A floating pool skimmer has a two-part base; this is the upper part. Datum: ground under the middle, z up, mm.

- The powered unit stands on a rim at z = 120, 255 × 372 with 42 corners; its wall is 2.75 thick. Its key, 1.6 thick, hangs at x = 0 inside the rear wall (+y) and ends at z = 120.4.
- Four hooks on the unit, 24 wide at y = ±55, reach in to x = ±118.5 with tops at z = 126. Lifting puts 37.5 N on each.
- A filter with a 217 × 342 skirt drops inside the rim. Two keys at its front end (-y), x = ±7, hang down to z = 97.
- The lower part meets it at z = 29, arching to 55 along the outer sides. Its screws arrive at (±138.5, ±159), z = 84. Its own twelve lugs, at y = ±22, ±72 and ±122, reach 5 up past the seam behind this part's outer walls.
- Flap stubs, 4 thick, lie at y = ±132.2, z = 73.5, in open-topped slots at x = ±95.1, in cheeks that end at z = 75.8. The flaps swing 80° inward and up: a foam float 164 wide on each rises past the edge of this part's roof, and heels at x = ±90 stop under the roof at z = 77.
- Foam floats stand at x = ±179.3. They are 50 × 404 up to z = 45, and 48 × 230 from there to z = 80.
- Liners, 42 wide, enter both ends at x = ±181.5, z = 46 to 126; their screws are at y = ±108, z = 118.
- Chlorinated water and sun; 50,000 a year.

The base must float and its shape is deep and closed-in, so it is one PP injection moulding with 3 mm walls. Plain PP turns brittle in the sun, so the grade must be UV-stabilised. Two pontoons house the floats, and a deck between them carries the collar and filter well. Slides open the pontoon ends for the liners.

Each hook gets a post with a barb whose underside is at z = 126.4, leaving 0.4 mm of play. With 37.5 N at the barb's edge, 5.3 mm from the post's middle, the 26 × 2.4 mm post sees about 9 MPa. Windows below the barbs let the mould shape them from underneath.

A lip 3 mm high inside the unit's wall locates it. A gap in the lip at the rear takes a key, so the unit goes on one way round.

Pads under the inlet roofs end at z = 75.8. They close the flap slots and leave the stubs 0.3 mm of play. Twelve lugs reach 5 mm past the arched seam, behind the lower part's wall, and keep the two sides in line.

The part in build123d (millimetres):

```python
"""Hull."""

from functools import cache
from math import cos, radians, sin, sqrt, tan
from build123d import *

WALL, BASE_WALL = 2.5, 3
DRAFT, RIB_DRAFT = 1, 0.6
BIG_PILOT = 2.8
BIG_BOSS = 7.6
PONTOON_X, PONTOON_HALF, PONTOON_LEAN, PONTOON_EDGE = 181.5, 32, 2.3, 8
PONTOON_END, PONTOON_TOP = 209.4, 141.5
NOSE = [(211.5, 12, 0), (205, 64, 200), (171, 139, 32)]  # y, z, radius
SEAM_Z, SEAM_CREST, SEAM_REACH = 29, 55, 178
WINDOW_HALF, WINDOW_SILL, WINDOW_TOP, WINDOW_R = 21, 46, 126, 5
DUCT_TAPER = 2.5
DUCT_LUG_Y = 108
DUCT_LUG_Z = 118
SEAM_LUGS, SEAM_LUG_X, SEAM_LAP = (22, 72, 122), 204.8, 5
TOP_SLOTS, TOP_SLOT_L = (43, 119), 40
DECK_TOP, DECK_R = 114, 950
BROW_Y, BROW_Z, BROW_R, BROW_LEAN = 203, 78, 670, 22
BROW_RIBS, BROW_RIB_PITCH = 9, 29
RIM_Z, RIM = 120, (127.5, 186, 42)  # half width, half length, corner radius
TUB = (112, 174.5, 30)
LEDGE_W, LEDGE_DEEP, LEDGE_TOPS = 25, 6, (109.5, 93)  # the rear and the front one
ROOF_Z, ROOF_EDGE, ROOF_NOTCH, ROOF_HOLE = 77, 112, (86, 125), (72, 155)
MOUTH_HALF = 91
MOUTH_Y = 139
FUNNEL_SLOPE = 0.74
BASE_SCREW_Y = 159
INNER_SCREW_X = 138.5
INNER_TOWER_TOP = 84
FLAP_Y = 132.2
FLAP_Z = 73.5
FLAP_HALF = 93
STUB_D = 4
CHEEK_X, CHEEK_TOP = FLAP_HALF + 2.1, FLAP_Z + STUB_D / 2 + 0.3  # the roof bears on the cheeks, so their slots alone set the hinge's play
KEY_W = 2  # the unit fits the base one way round only
CATCH_X, CATCH_Y, CATCH_W = 116, 55, 26
LATCH_X = 121
LATCH_Z = 142
HOOK_TOP = -16
HOOK_PLAY = 0.4
BAFFLE_Y = 107
CUT = Mode.SUBTRACT
KEEP = Mode.INTERSECT
SIDES = (1, -1)
FAR = 300


def outline(corners):
    """A closed outline through corners (x, y) or (x, y, radius)."""
    points, ends, edges = [Vector(*c[:2]) for c in corners], [], []
    for i, p in enumerate(points):
        r = corners[i][2] if len(corners[i]) > 2 else 0
        a, b = (points[i - 1] - p).normalized(), (points[(i + 1) % len(points)] - p).normalized()
        half = radians(a.get_angle(b)) / 2
        ends.append((p + a * (r / tan(half)), p + (a + b).normalized() * (r / sin(half) - r), p + b * (r / tan(half))) if r else (p,))
    for here, there in zip(ends, ends[1:] + ends[:1]):
        edges += [Edge.make_three_point_arc(*here)] if len(here) > 1 else []
        edges.append(Edge.make_line(here[-1], there[0]))
    return Wire(edges)


def inset(corners, by):
    """The corners of an outline that lies further in."""
    points, moved = [Vector(*c[:2]) for c in corners], []
    hand = 1 if sum(p.cross(q).Z for p, q in zip(points, points[1:] + points[:1])) > 0 else -1
    for i, p in enumerate(points):
        a, b = (p - points[i - 1]).normalized(), (points[(i + 1) % len(points)] - p).normalized()
        q = p + Vector(-a.Y - b.Y, a.X + b.X) * (hand * by / (1 + a.dot(b)))
        r = corners[i][2] if len(corners[i]) > 2 else 0
        moved.append((q.X, q.Y, r and max(r - by * (1 if hand * a.cross(b).Z > 0 else -1), 0.3)))
    return moved


def rect(w, l, r=0, at=(0, 0)):
    return [(at[0] + sx * w / 2, at[1] + sy * l / 2, r) for sx, sy in ((-1, -1), (1, -1), (1, 1), (-1, 1))]


def span(x0, x1, y0, y1, r=0):
    return rect(abs(x1 - x0), abs(y1 - y0), r, ((x0 + x1) / 2, (y0 + y1) / 2))


def mirrored(half):
    """The corners of an outline that is symmetric about its second axis."""
    return half + [(-c[0], *c[1:]) for c in half[::-1] if c[0]]


def prism(corners, z0, z1, draft=0, plane=Plane.XY):
    """The outline at z0, carried to z1 and leaning in on the way by the draft."""
    start = plane.offset(z0) * outline(corners)
    if not draft:
        return Solid.extrude(Face(start), plane.z_dir * (z1 - z0))
    return Solid.make_loft([start, plane.offset(z1) * outline(inset(corners, abs(z1 - z0) * tan(radians(draft))))], ruled=True)


def post(d, z0, z1, at=(0, 0), draft=0, plane=Plane.XY):
    """A round boss or hole of diameter d at z0, narrowing toward z1 by the draft."""
    foot = Plane(plane.from_local_coords((*at, z0)), plane.x_dir, plane.z_dir * (1 if z1 > z0 else -1))
    high = abs(z1 - z0)
    return Solid.make_cone(d / 2, d / 2 - high * tan(radians(draft)), high, foot) if draft else Solid.make_cylinder(d / 2, high, foot)


def pilot(d, z0, z1, at):
    """The hole that a screw cuts its thread in, drawn from its mouth at z0."""
    return post(d + 0.1, z0, z1, at, RIB_DRAFT)


def rib(a, b, thick, z0, z1, draft=RIB_DRAFT):
    """A wall from a to b, this thick at its free edge z0 and growing toward its root z1."""
    a, b = Vector(*a), Vector(*b)
    side = (b - a).normalized().rotate(Axis.Z, 90) * (thick / 2)
    return prism([(p.X, p.Y) for p in (a - side, b - side, b + side, a + side)], z0, z1, -draft)


def across(profile, x0=-FAR, x1=FAR):
    """The profile (y, z) carried along X."""
    return prism(profile, x0, x1, plane=Plane.YZ)


def along(profile, y0=-FAR, y1=FAR):
    """The profile (x, z) carried along Y."""
    return prism(profile, -y1, -y0, plane=Plane.XZ)


def left_right(*solids):
    return [*solids, *(s.mirror(Plane.YZ) for s in solids)]


def fore_aft(*solids):
    return [*solids, *(s.mirror(Plane.XZ) for s in solids)]


def four(*solids):
    return left_right(*fore_aft(*solids))


def quad(x, y):
    return [(sx * x, sy * y) for sx in SIDES for sy in SIDES]


def polar(r, angle):
    return r * cos(radians(angle)), r * sin(radians(angle))


def rim_outline(size, by, z, bow=2, brow=74):
    """The robot's plan, moved in by a distance: bowed sides and ends, which meet its corners at the angles bow and brow."""
    a, b, r = (v - by for v in size)
    (c0, s0), (c1, s1) = polar(1, bow), polar(1, brow)
    p, q = a - r * (c0 - c1), b - r * (s1 - s0)
    side_r = (p * (1 - s1) - q * c1) / ((1 - c0) * (1 - s1) - s0 * c1)
    x, y = a - side_r * (1 - c0) - r * c0, (side_r - r) * s0
    start, middle, end = ((x + u, y + v) for u, v in (polar(r, t) for t in (bow, (bow + brow) / 2, brow)))
    half = [(start[0], -start[1]), (a, 0), start, middle, end, (0, b), (-end[0], end[1]), (-middle[0], middle[1])]
    ring = [(s * u, s * v, z) for s in SIDES for u, v in half]
    return Wire([Edge.make_three_point_arc(ring[i], ring[i + 1], ring[(i + 2) % 16]) for i in range(0, 16, 2)])


def rim_prism(size, by, z0, z1, draft):
    return Solid.make_loft([rim_outline(size, by, z0), rim_outline(size, by + abs(z1 - z0) * tan(radians(draft)), z1)], ruled=True)


def edges_between(shape, first, second):
    """The edges where a face of the first kind meets one of the second."""
    others = [e for f in shape.faces() if second(f) for e in f.edges()]
    return [e for f in shape.faces() if first(f) for e in f.edges() if any(e.is_same(o) for o in others)]


def funnel_y(x):
    return MOUTH_Y + (x - MOUTH_HALF) * FUNNEL_SLOPE


@cache
def pontoon(t):
    """The right pontoon, a wall of t inside its skin."""
    with BuildPart() as body:
        add(across(inset(mirrored([*NOSE, (0, PONTOON_TOP, 3000)]), t)))
        add(prism(rect(2 * (PONTOON_HALF - t + 10 * tan(radians(PONTOON_LEAN))), 2 * FAR, at=(PONTOON_X, 0)), SEAM_Z - 10, PONTOON_TOP + 5, PONTOON_LEAN), mode=KEEP)
        flank = lambda f: abs(f.normal_at().X) > 0.9
        fillet(edges_between(body.part, flank, lambda f: not flank(f) and f.normal_at().Z > -0.5), PONTOON_EDGE - t)
        split(bisect_by=Plane.XY.offset(SEAM_Z))
    return body.solid()


def brow_cone(by, z0, z1, lean):
    """The lens between the two curved brows."""
    front = post(2 * (BROW_R - by), z0, z1, (0, BROW_R - BROW_Y), lean)
    return front & front.mirror(Plane.XZ)


@cache
def deck(t):
    with BuildPart() as body:
        add(prism(rect(2 * (PONTOON_X - PONTOON_HALF + 4.5) + 4 * t, 2 * FAR), BROW_Z, RIM_Z))
        add(brow_cone(t / cos(radians(BROW_LEAN)), BROW_Z, RIM_Z + 1, BROW_LEAN), mode=KEEP)
        add(post(2 * (DECK_R - t), -FAR, FAR, (0, DECK_TOP - DECK_R), plane=Plane.YZ), mode=KEEP)
        fillet(edges_between(body.part, lambda f: f.geom_type == GeomType.CONE, lambda f: f.geom_type == GeomType.CYLINDER), 6 - t)
    return body.solid()


def under_deck(t):
    """The room under deck and collar, down to the seam."""
    below = brow_cone(t / cos(radians(BROW_LEAN)), BROW_Z, SEAM_Z, -RIB_DRAFT) & prism(rect(2 * (PONTOON_X - PONTOON_HALF + 4.5) + 4 * t, 2 * FAR), SEAM_Z, BROW_Z)
    return deck(t).fuse(below, rim_prism(RIM, t, RIM_Z - t, 86, -DRAFT))


@cache
def hull_room(t):
    return under_deck(t).fuse(*left_right(pontoon(t)))


def tub_ledges(t):
    """A step in each end of the well. Only the front one leaves room for the filter's keys."""
    plan = inset(span(-LEDGE_W / 2, LEDGE_W / 2, TUB[1] - LEDGE_DEEP, RIM[1]), -t)
    return [prism(plan, ROOF_Z - 2, top + t, DRAFT).rotate(Axis.Z, turn) for top, turn in zip(LEDGE_TOPS, (0, 180))]


def tub_room(t):
    """The well inside the collar; its two ends are the roofs of the mouths, cut back for the flaps' floats."""
    roof = mirrored([(FAR, FAR), (FAR, ROOF_EDGE), (ROOF_NOTCH[0], ROOF_EDGE), (*ROOF_NOTCH, 2)])
    return rim_prism(TUB, t, RIM_Z + 1, ROOF_Z - 1, 1.5).cut(*fore_aft(prism(roof, ROOF_Z - 20, ROOF_Z + t)), *tub_ledges(t))


def seam_z(y):
    rise = SEAM_CREST - SEAM_Z
    r = (SEAM_REACH**2 + rise**2) / (2 * rise)
    return SEAM_CREST - r + sqrt(r * r - y * y)


def seam_lug(y, way, wall, root):
    """A rib on one side wall that reaches past the seam behind the other, whose inner face lies at x = wall."""
    z, tip = seam_z(y), seam_z(y) + way * SEAM_LAP
    skin = PONTOON_X + PONTOON_HALF - BASE_WALL + 0.8
    lean = abs(root - z) * tan(radians(PONTOON_LEAN)) * (way < 0)
    side = [(SEAM_LUG_X - 5, tip), (wall - 2.2, tip), (wall - 0.3, z + way * 2), (wall - 0.2, z - way * 0.5), (skin, z - way * 0.5), (skin - lean, root), (SEAM_LUG_X - 5, root)]
    return along(side) & rib((SEAM_LUG_X + 0.6, y), (skin + 2, y), 1.6, tip, root)


def seam_arch():
    """What the arched seam takes from the hull's side and gives to the bottom's."""
    with BuildPart() as arch:
        with BuildSketch(Plane.YZ.offset(PONTOON_X + 20)):
            with BuildLine():
                ThreePointArc((-SEAM_REACH, SEAM_Z), (0, SEAM_CREST), (SEAM_REACH, SEAM_Z))
                Polyline((SEAM_REACH, SEAM_Z), (SEAM_REACH, SEAM_Z - 5), (-SEAM_REACH, SEAM_Z - 5), (-SEAM_REACH, SEAM_Z))
            make_face()
        extrude(amount=FAR)
    return arch.solid()


def window(by, depth, taper):
    """The opening in a front nose, about the pontoon's middle."""
    with BuildPart(mode=Mode.PRIVATE) as room:
        add(prism(inset(mirrored([(WINDOW_HALF, WINDOW_SILL), (WINDOW_HALF - 0.5, WINDOW_TOP)]), by), PONTOON_END, depth, taper, Plane.XZ))
        fillet(room.edges().group_by(Axis.Y)[1], WINDOW_R - by)
    return room.solid()


def pontoon_top(y):
    return PONTOON_TOP - (PONTOON_TOP - NOSE[-1][1]) * y / NOSE[-1][0]


def louvres(places, length, z, way):
    """Slits with a ramp before them, in a face at height z; way is 1 if the face looks up."""
    cuts = []
    for y in places:
        cuts.append(prism(span(PONTOON_X - length / 2, PONTOON_X + length / 2, y, y + 3), z(y) + 3 * way, z(y) - 6 * way))
        cuts.append(across([(y + 1, z(y) - 1.9 * way), (y + 15, z(y) + 0.6 * way), (y + 1, z(y) + 3 * way)], PONTOON_X - length / 2, PONTOON_X + length / 2))
    return four(*cuts)


def catch():
    """A post on the collar, with the barb that a latch hooks under."""
    under = LATCH_Z + HOOK_TOP + HOOK_PLAY
    side = [(CATCH_X, RIM_Z - 1), (CATCH_X + 2.6, RIM_Z - 1), (CATCH_X + 2.4, under), (LATCH_X + 1.5, under), (LATCH_X + 1.5, under + 1), (CATCH_X + 2.2, under + 6), (CATCH_X + 0.3, under + 6)]
    return along(side) & prism(rect(40, CATCH_W, at=(CATCH_X, CATCH_Y)), RIM_Z - 1, under + 7, DRAFT)


def catch_window():
    return prism(span(CATCH_X + 2.4, LATCH_X + 1.7, CATCH_Y - CATCH_W / 2, CATCH_Y + CATCH_W / 2), LATCH_Z + HOOK_TOP + HOOK_PLAY, RIM_Z - 4, -DRAFT)


def roof_holes():
    return [prism(rect(7, 5, at=at), ROOF_Z - 1, ROOF_Z + 4) for at in quad(*ROOF_HOLE)]


DUCT_SCREWS = quad(PONTOON_X, DUCT_LUG_Y)


@cache
def make_hull():
    side_x = PONTOON_X - PONTOON_HALF + 1.6
    with BuildPart() as hull:
        add([deck(0), rim_prism(RIM, 0, RIM_Z, 88, -DRAFT)])
        fillet(edges_between(hull.part, lambda f: f.geom_type == GeomType.CYLINDER, lambda f: f.geom_type == GeomType.CONE and f.center().Z > 100), 2.5)
        add(left_right(pontoon(0)))
        add(hull_room(BASE_WALL), mode=CUT)
        with BuildPart(mode=Mode.PRIVATE) as inside:
            add(left_right(rib((side_x, -funnel_y(side_x) + 2), (side_x, funnel_y(side_x) - 2), 1.8, SEAM_Z, DECK_TOP)))
            add(four(rib((MOUTH_HALF + 0.8, MOUTH_Y - 1), (side_x + 1, funnel_y(side_x + 1) - 1.6), 2, SEAM_Z, RIM_Z)))
            places = [(k - BROW_RIBS // 2) * BROW_RIB_PITCH for k in range(BROW_RIBS)]
            add(fore_aft(*(rib((x, BASE_SCREW_Y - 8), (x, BROW_Y), 1.6, BROW_Z + 1, RIM_Z) for x in places)))
            add([post(BIG_BOSS, INNER_TOWER_TOP, DECK_TOP, at, -RIB_DRAFT) for at in quad(INNER_SCREW_X, BASE_SCREW_Y)])
            add([post(BIG_BOSS, DUCT_LUG_Z, PONTOON_TOP, at, -RIB_DRAFT) for at in DUCT_SCREWS])
            add(hull_room(BASE_WALL / 2), mode=KEEP)
        add(inside.part)
        corner = prism(span(side_x - 1.7, side_x + 0.4, funnel_y(side_x) - 3, BROW_Y), SEAM_Z, BROW_Z + 0.5, -RIB_DRAFT)
        add(four(corner & brow_cone(0.3, BROW_Z + 0.5, SEAM_Z, -RIB_DRAFT)))  # it fills the undercut between brow and pontoon
        add(rim_prism(TUB, 0, RIM_Z - 1, ROOF_Z, 1.5).cut(*tub_ledges(0)))
        add(tub_room(BASE_WALL), mode=CUT)
        lip = rim_prism(RIM, WALL + 0.7, RIM_Z - 1, RIM_Z + 3, DRAFT) - rim_prism(RIM, WALL + 2.8, RIM_Z - 2, RIM_Z + 4, -DRAFT)
        gaps = (rect(2 * FAR, 2 * BAFFLE_Y + 10), span(-KEY_W - 0.5, KEY_W + 0.5, 0, FAR))
        add(lip.cut(*(prism(gap, RIM_Z - 3, RIM_Z + 5, -DRAFT) for gap in gaps)))  # it locates the shell
        add(four(catch(), prism(rect(3, 8.4, at=(CHEEK_X + 0.5, FLAP_Y)), CHEEK_TOP, ROOF_Z + 1, -DRAFT)))  # the pads close the flaps' hinges
        add([*four(catch_window()), *roof_holes(), *left_right(seam_arch())], mode=CUT)
        add(four(Pos(PONTOON_X, 0) * window(-0.2, 165, DUCT_TAPER)), mode=CUT)
        add(four(*(seam_lug(y + 6, -1, PONTOON_X + PONTOON_HALF - 0.5 - BASE_WALL, PONTOON_TOP) & pontoon(BASE_WALL / 2) for y in SEAM_LUGS)))
        add(louvres(TOP_SLOTS, TOP_SLOT_L, pontoon_top, 1), mode=CUT)
        add([pilot(BIG_PILOT, DUCT_LUG_Z, pontoon_top(DUCT_LUG_Y) - BASE_WALL, at) for at in DUCT_SCREWS], mode=CUT)
        add([pilot(BIG_PILOT, INNER_TOWER_TOP, INNER_TOWER_TOP + 15, at) for at in quad(INNER_SCREW_X, BASE_SCREW_Y)], mode=CUT)
    return hull.part


result = make_hull()
```
